Gearbox and motor of a servo press, 5.6 kg together, stand on this housing, which encloses brake and coupling. Heights start at its seat.

- Seat: bearing housing 112 square, spigot 96 × 3, four M6 threads at 94 square.
- Brake: 94 across, up to 22; its lead leaves rearward at 8.5.
- Coupling: 55 across, from 24 to 82. From the right, reach its set screws at 34 and 72, and swing a 6 mm bar through 45° at 72.
- Cover over that access: four M3 screws, 30 either side of centre, at 64 and 80.
- Gearbox: seated at 102, spigot 80 × 5, four M6 screws on a 100 circle, on the diagonals.
- Lamp shelf: on the left, 56 from the axis, two M6 screws at ±35, height 16.
- Head's lid, at 55 to 56.5: opening 94 square, corners cut by 8.

Torque 23 N·m, no thrust. Fifty a year.

With no thrust to carry, aluminium is enough. I mill the housing from a block of 6061, which needs no pattern at 50 a year, and paint it. Seat and foot are milled together, and the second set-up is clocked on the foot, so that gearbox and screw line up.

The foot is 112 mm square and 31 mm high. Its 96 mm bore, 24 mm deep, centres the housing and leaves the brake 1 mm around and 2 mm above; a rear notch lets the lead out. Above it the body narrows to 90 mm, which passes the lid with 2 mm to spare. A 66 mm bore clears the coupling by 5.5 mm.

The window is 48 × 49 mm, from 31.5 to 80.5 mm, and shows both set screws. At the outer face a bar swung 22.5° each way needs 45 × tan 22.5° + 3.2 = 22 mm from the centre, and 24 mm is there.

The part in OpenSCAD (millimetres):

```openscad
// Coupling housing.

$fn = 96;
eps = 0.01;

PITCH = [[3, 0.5], [6, 1]];
CORE = [[3, 2.5], [6, 5]];
CLEAR = [[6, 6.6]];
EDGE = 0.5;
TUBE = 40;
CASTER_H = 102;
PAD_T = 20;
OPENING_H = 422;
TOP_T = 8;
POST_Z = CASTER_H + PAD_T;
SILL_Z = POST_Z + TUBE;
LINTEL_Z = SILL_Z + OPENING_H;
TOP_Z = LINTEL_Z + TUBE;
BENCH_Z = TOP_Z + TOP_T;
FRAME_H = 584;
FRAME_TOP = BENCH_Z + FRAME_H;
SQUARE = 90;
CORNER = 8;
FLANGE_T = 30;
BARREL_L = 293;
HOUSING_W = 112;
HOUSING_H = 36;
HOUSING_R = 6;
HOUSING_BOLTS = 94;
HOUSING_THREAD = 17;
BELL_H = 102;
BELL_FOOT = 31;
BELL_BORE = 66;
BELL_SEAT_DEEP = 6;
// in the coupling housing's foot, with a notch for the brake's lead
BRAKE_ROOM_D = 96;
BRAKE_ROOM_H = 24;
BRAKE_WAY_W = 12;
BRAKE_WAY_H = 14;
// it shows the set screws of both hubs
WINDOW_W = 48;
WINDOW_H = 49;
WINDOW_R = 9;
WINDOW_Z = 56;
// all four stand above the roof
WINDOW_SCREW_PITCH = [60, 16];
WINDOW_SCREW_RISE = 16;
SMALL_THREAD = 7;  // M3 in aluminium
BARREL_Z = FRAME_TOP + FLANGE_T;
HOUSING_Z = BARREL_Z + BARREL_L;
BELL_Z = HOUSING_Z + HOUSING_H;
GEAR_SPIGOT = 80;
GEAR_CIRCLE = 100;
HEAD_H = 414;
LAMP_SUNK = 3;
SHELF_SCREW_PITCH = 70;
SHELF_SCREW_DROP = 36;
SHELF_THREAD = 13;
SHELF_Z = FRAME_TOP + HEAD_H - LAMP_SUNK;

BELL_FOOT_BORE = [
    [BRAKE_ROOM_D + 2 * EDGE, -eps],
    [BRAKE_ROOM_D + 2 * EDGE, 0],
    [BRAKE_ROOM_D, EDGE],
    [BRAKE_ROOM_D, BRAKE_ROOM_H],
    [BELL_BORE, BRAKE_ROOM_H],
    [BELL_BORE, BELL_H]
];
BELL_SEAT = [
    [GEAR_SPIGOT, BELL_H - BELL_SEAT_DEEP],
    [GEAR_SPIGOT, BELL_H - EDGE],
    [GEAR_SPIGOT + 2 * EDGE, BELL_H],
    [GEAR_SPIGOT + 2 * EDGE, BELL_H + eps]
];

// A hole down from the origin.
module drill(d, depth) {
    translate([0, 0, -depth])
        cylinder(d = d, h = depth + eps);
}

// Blind threads, drilled three pitches deeper.
module tap(m, depth) {
    drill(m, depth);
    drill(lookup(m, CORE), depth + 3 * lookup(m, PITCH));
}

module rounded(w, h, r) {
    offset(r = r)
        square([w - 2 * r, h - 2 * r], center = true);
}

module octagon(w, corner) {
    a = w / 2;
    b = w / 2 - corner;
    polygon([[a, b], [b, a], [-b, a], [-a, b], [-a, -b], [-b, -a], [b, -a], [a, -b]]);
}

// Cuts (diameter, z) points, and all that lies between them and the axis.
module bore(profile) {
    rotate_extrude($fn = 192)
        polygon(concat(
            [[0, profile[0][1]]],
            [for (p = profile) [p[0] / 2, p[1]]],
            [[0, profile[len(profile) - 1][1]]]
        ));
}

difference() {
    union() {
        linear_extrude(BELL_H)
            octagon(SQUARE, CORNER);
        linear_extrude(BELL_FOOT)
            rounded(HOUSING_W, HOUSING_W, HOUSING_R);
    }

    bore(BELL_FOOT_BORE);
    bore(BELL_SEAT);

    // Window
    translate([0, 0, WINDOW_Z])
        rotate([90, 0, 90])
            linear_extrude(SQUARE / 2 + eps)
                rounded(WINDOW_W, WINDOW_H, WINDOW_R);

    // Notch for the brake's lead
    translate([-BRAKE_WAY_W / 2, 0, -eps])
        cube([BRAKE_WAY_W, HOUSING_W / 2 + eps, BRAKE_WAY_H + eps]);

    // Housing bolts
    for (x = [-1, 1], y = [-1, 1])
        translate([x * HOUSING_BOLTS / 2, y * HOUSING_BOLTS / 2, -eps])
            cylinder(d = lookup(6, CLEAR), h = BELL_FOOT + 2 * eps);

    // Gear screws
    for (angle = [45:90:315])
        rotate([0, 0, angle])
            translate([GEAR_CIRCLE / 2, 0, BELL_H])
                tap(6, HOUSING_THREAD);

    // Window screws
    for (y = [-1, 1], z = [-1, 1])
        translate([
            SQUARE / 2,
            y * WINDOW_SCREW_PITCH[0] / 2,
            WINDOW_Z + WINDOW_SCREW_RISE + z * WINDOW_SCREW_PITCH[1] / 2
        ])
            rotate([0, 90, 0])
                tap(3, SMALL_THREAD);

    // Shelf screws
    for (y = [-1, 1])
        translate([
            -HOUSING_W / 2,
            y * SHELF_SCREW_PITCH / 2,
            SHELF_Z - BELL_Z - SHELF_SCREW_DROP
        ])
            rotate([0, -90, 0])
                tap(6, SHELF_THREAD);
}
```
